This fixed post carries a 10 kg camera head that turns endlessly round it, outdoors; 150 are made a year. Heights run from the top of the neck below, which has a 36 mm bore and four M5 screws from underneath on a 50 mm circle. Round the post come a lip seal for 40 mm (9.5 to 16.5), two 35 × 55 × 10 bearings (from 19 and 34) with a 5 mm spacer between their inner rings, and a worm wheel and an encoder ring of bore 25 (44 to 64 and 64 to 72), both on one 6 × 6 × 25 key. An M25 × 1.5 locknut, 7 high, clamps the stack. A 22 mm slip ring enters from below to height 22, on three M3 screws on a 29 mm circle, and its leads leave at the top. The head's centre is 112 mm up; expect 0.5 g sideways and 10 N m of torque.

Strength hardly matters: 10 × 9.81 × 0.5 × 93 mm is 4.6 N m at the lower bearing, about 1 MPa. The slip ring sets the sizes. Its 22 mm capsule needs a 22.5 mm bore, which leaves 6.25 mm of wall under the lower bearing.

That bore stops at height 28, below the 25 mm part. From there a 14 mm bore carries the leads, and 2 mm of metal remains under the key seat.

The outside steps down on its way up: a 62 mm flange, then 40, 35 and 25 mm. Bearings, spacer, worm wheel and encoder ring drop on from above and stack up on the shoulder at 19, and one nut clamps them. The 35 mm seat ends 0.5 mm below the worm wheel, so the wheel presses on the bearing and not on the post.

A short pilot centres the flange in the neck. Stainless 303 turns cleanly and needs no coating under the seal's lip; passivation finishes it.

The part in build123d (millimetres):

```python
"""Pan spindle. z = 0 is the head's centre; the top of the neck, from which heights are counted, lies at z = -112."""

from math import cos, radians, sin
from build123d import *

UP = (0, 0, 1)
DOWN = (0, 0, -1)
RIGHT = (1, 0, 0)
HANGING = (Align.CENTER, Align.CENTER, Align.MAX)
PITCH = {2: 0.4, 3: 0.5, 4: 0.7, 5: 0.8, 6: 1.0}
KEY_W = 6
KEY_SUNK = 3.5
HEAD_KEY_L = 25
SLIP = 0.04
LEAD_IN = 0.5
TILT_Z = 712
DECK_Z = 334
DECK_H = 74
FOOT_T = 6
FOOT_Z = DECK_Z + DECK_H + FOOT_T
COLUMN_H = 133
TOP_T = 8
NECK_H = 45
NECK_Z = FOOT_Z + COLUMN_H + TOP_T + NECK_H - TILT_Z
SPINDLE_PILOT, SPINDLE_PCD, SLIP_RING_PCD, CABLE_BORE = 36, 50, 29, 14
PAN_D = 35
PAN_BEARINGS = (-93, -78)
PAN_DECK = -83
SHAFT_D = 25
WORM_HEIGHT = 24
WHEEL_L = 20
WHEEL_TEETH = (4, 14)
RING_L = 8


def at(point, way=UP, x=None):
    """A place whose z points along way: out of the work, for a hole or a screw."""
    return Plane(point, x_dir=x, z_dir=way).location


def polar(r, angle):
    return r * cos(radians(angle)), r * sin(radians(angle))


def circle(d, count, z=0, start=0, way=UP):
    return [at((*polar(d / 2, start + 360 * k / count), z), way) for k in range(count)]


def within(frames, places):
    return [f * p for f in (frames if isinstance(frames, list) else [frames]) for p in (places if isinstance(places, list) else [places])]


def key_places(d, *levels):
    return [at((d / 2 - KEY_SUNK, 0, z), RIGHT, UP) for z in levels]


SPINDLE_HOLES = circle(SPINDLE_PCD, 4, NECK_Z, 45, DOWN)
SLIP_RING = Pos(0, 0, NECK_Z - 4)
SLIP_RING_HOLES = circle(SLIP_RING_PCD, 3, 0, 60, DOWN)
PAN_WHEEL = Pos(0, 0, PAN_DECK + WORM_HEIGHT - sum(WHEEL_TEETH) / 2)
PAN_WHEEL_Z = PAN_WHEEL.position.Z
SPINDLE_NUT_Z = PAN_WHEEL_Z + WHEEL_L + RING_L
SPINDLE_RELIEF, SPINDLE_RELIEF_D = (SPINDLE_NUT_Z - 1.5, SPINDLE_NUT_Z + 1.5), 22.7  # DIN 76
PAN_KEY_SEATS = key_places(SHAFT_D, PAN_WHEEL_Z + 0.5 + HEAD_KEY_L / 2)


def corners_at(sketch, *points):
    return [sketch.vertices().sort_by_distance((*p, 0))[0] for p in points]


def turned(*steps):
    """The half section of a piece that is turned about z: corners as (diameter, z) or (diameter, z, chamfer)."""
    with BuildSketch(Plane.XZ) as sketch:
        Polygon(*[(d / 2, z) for d, z, *_ in steps], align=None)
        for d, z, *edge in steps:
            if edge:
                chamfer(corners_at(sketch, (d / 2, z)), edge[0])
    return sketch.sketch


def drill(places, d, depth):
    with Locations(places):
        Cylinder(d / 2, depth, align=HANGING, mode=Mode.SUBTRACT)


def tap(places, m, depth):
    """Blind threads, with the core hole three pitches deeper."""
    drill(places, m, depth)
    drill(places, m - PITCH[m], depth + 3 * PITCH[m])


def key_seats(places, length):
    with BuildSketch(*places) as seats:
        SlotOverall(length, KEY_W)
    extrude(seats.sketch, KEY_W + 1, mode=Mode.SUBTRACT)


foot, top = SLIP_RING.position.Z, SPINDLE_NUT_Z + 9
low, high = SPINDLE_RELIEF
with BuildPart() as spindle:
    revolve(turned((22.5, foot, 0.3), (SPINDLE_PILOT - SLIP, foot, LEAD_IN), (SPINDLE_PILOT - SLIP, NECK_Z), (62, NECK_Z, LEAD_IN), (62, NECK_Z + 8, LEAD_IN),
                   (40, NECK_Z + 8), (40, PAN_BEARINGS[0], 1), (PAN_D, PAN_BEARINGS[0]), (PAN_D, PAN_WHEEL_Z - 0.5, LEAD_IN), (SHAFT_D - SLIP, PAN_WHEEL_Z - 0.5),
                   (SHAFT_D - SLIP, low), (SPINDLE_RELIEF_D, low), (SPINDLE_RELIEF_D, high), (SHAFT_D, high), (SHAFT_D, top, 1),
                   (CABLE_BORE, top, 1), (CABLE_BORE, foot + 32), (22.5, foot + 32)), Axis.Z)  # M25 x 1.5 at the top
    drill(SPINDLE_HOLES, 5, 8)
    tap(within(SLIP_RING, SLIP_RING_HOLES), 3, 6)
    key_seats(PAN_KEY_SEATS, HEAD_KEY_L)

result = spindle.part
```
